Each control circuit of a draw-out breaker is joined by a fixed spring that wipes a flat strip on the moving body. Design the spring.

Datum: rear end of the fixed terminal's foot, on its underside. The foot is 3.5 mm wide and runs forward above the spring.

- Strip: 3.5 mm wide, its top 2.4 mm below the datum. It arrives from the front and slides rearward. Its leading 4 mm slope down 1.6 mm.
- Connected and test positions: the spring must touch. In test, the strip's flat begins 17 mm in front of the datum.
- Isolated: the strip's tip stands 33 mm in front, and at least 8 mm must stay open.
- The spring lies in a channel 5 mm wide.
- Current: at most 3 A, at 110 V; one circuit pair carries 440 V.
- Life: no regreasing and no adjustment.
- Fourteen a breaker, 21,000 a year.

The contact point has a narrow place: more than 17 mm forward to touch in test, and no further than 25 mm to leave 8 mm when isolated. The spring touches at 18 to 21 mm and ends at 24 mm, which leaves 9 mm open.

It is phosphor bronze strip, which is springy and conducts, blanked and formed in one tool; 21,000 a year justify it. Silver plating keeps the contact resistance low.

- **Section, 3.5 x 0.4 mm.** It carries 3 / 1.4 = 2.1 A/mm2 and has 0.75 mm of room on each side of the channel.
- **Free arm, about 16 mm.** Its stiffness is 110,000 x 3.5 x 0.4³ / (4 x 16³) = 1.5 N/mm, soft enough to tolerate small height errors. Formed to the strip's height, it would touch without force. So the program draws it free, with the contact hanging 1 mm lower: on the strip it presses with 1.5 N, at about 260 MPa in the root, which hard phosphor bronze bears. The free contact also tilts 5 degrees, front end down, because the arm turns it by as much when it bends; it then lies level on the strip.
- **Raised tip.** The free end faces the arriving strip and rises 1.2 mm once the contact is pressed level. Before that it hangs 0.2 mm below the strip's top, and the strip's sloping nose, whose tip is 1.6 mm below, still slides under it.
- **Flat root, 3.5 mm long,** for a spot weld to the terminal.

CAD program (CadQuery, mm):

```python
"""Control contact, drawn free; its strip lifts the contact by 1. y runs forward and z up; the brief's datum lies at y = 79, z = 343.2."""

import math
import cadquery as cq


def polar(centre, radius, angle):
    return (centre[0] + radius * math.cos(math.radians(angle)), centre[1] + radius * math.sin(math.radians(angle)))


def heading(a, b):
    return math.degrees(math.atan2(b[1] - a[1], b[0] - a[0]))


BLOCK_Z = (344, 372)
TAB = (6.3, 0.8)
CONTACT_T = 0.4
PLUG_Z = (328, 340)
STRIP_W, CONTACT_ROOT = 3.5, 79  # width of strip and spring; y of the datum


def folded(t, width, *path, radius=None):
    """A sheet bent along its middle line; the inside radius is one thickness unless given."""
    radius = radius or t
    ways = [heading(a, b) for a, b in zip(path, path[1:])]
    sides = {1: [], -1: []}
    bends = []
    for point, before, after in zip(path, ways[:1] + ways, ways + ways[-1:]):
        turn = (after - before + 180) % 360 - 180
        for side, corners in sides.items():
            corner = polar(point, t / 2 / math.cos(math.radians(turn / 2)), before + turn / 2 + side * 90)
            corners.append(corner)
            if turn:
                bends.append((corner, radius if turn * side > 0 else radius + t))

    sheet = (
        cq.Workplane("YZ")
        .polyline(sides[-1] + sides[1][::-1])
        .close()
        .extrude(width / 2, both=True)
    )
    for (y, z), r in bends:
        sheet = sheet.edges(cq.selectors.NearestToPointSelector((0, y, z))).fillet(r)
    return sheet


# It lies on its strip in the connected and test positions, and is 9 clear of it when isolated
# bow is the contact's height on the strip; free, it hangs 1 lower, tilted so that the strip presses it level
t = CONTACT_T
root, bow = BLOCK_Z[0] - TAB[1] - t / 2, PLUG_Z[1] + TAB[1] + t / 2

result = folded(
    t,
    STRIP_W,
    (CONTACT_ROOT, root),
    (CONTACT_ROOT + 3.5, root),
    (97, bow - 0.86),
    (100, bow - 1.14),
    (103, bow + 1.2 - 1.42),
    radius=1.5,
)
```
